Two of these bars, one on each side of the levers, pull both rockers of a warehouse robot's lift together. From the front lever's pin as datum, the rear lever's pin is at 300 mm and the drive rod's pin at 345 mm, all on one straight line. The pins are 15.96 mm in diameter. Levers and rod are 15.88 mm thick and turn between the bars, which need a little side play. The drive rod pulls with up to 12 kN, shared by the pair; at the ends of the stroke it pulls at 15° to the line. The pins do not turn in the bars. 2,000 bars are needed a year.

The bar is a long link with a short tail. The straight pull is easy, but at the ends of the stroke the rod also bends the tail about the second pin. Each bar takes half of 12 kN: 5.8 kN along it and 1.6 kN across, on 45 mm.

A strip of S355, 36 mm wide and 6.35 mm thick, has 20 mm of width left beside a 16 mm hole. There it sees 46 MPa in tension and 56 in bending, 102 together, far below the steel's yield. The ends are round, with 10 mm of steel beyond the hole.

I laser-cut the outline, then drill and ream the three holes in one jig, because their distance keeps the two rockers parallel. Each hole has a lead-in for its pin. The bar is flat, so one piece serves on either side of the levers.

CAD program (CadQuery, mm):

```python
"""Tie bar."""

import cadquery as cq

BAR_T = 6.35
LEAD = 0.5  # lead-in chamfers
TIE_TAIL = 45
LUG_X = 150
PIN_D = 16
EYE_R = 18
TIE_HOLES = [(0, 0), (2 * LUG_X, 0), (2 * LUG_X + TIE_TAIL, 0)]

length = TIE_HOLES[-1][0]

result = (
    cq.Workplane("XY")
    .center(length / 2, 0)
    .slot2D(length + 2 * EYE_R, 2 * EYE_R)
    .extrude(BAR_T)
    .faces(">Z")
    .workplane(origin=(0, 0, 0))
    .pushPoints(TIE_HOLES)
    .cskHole(PIN_D, PIN_D + 2 * LEAD, 90)
)
```
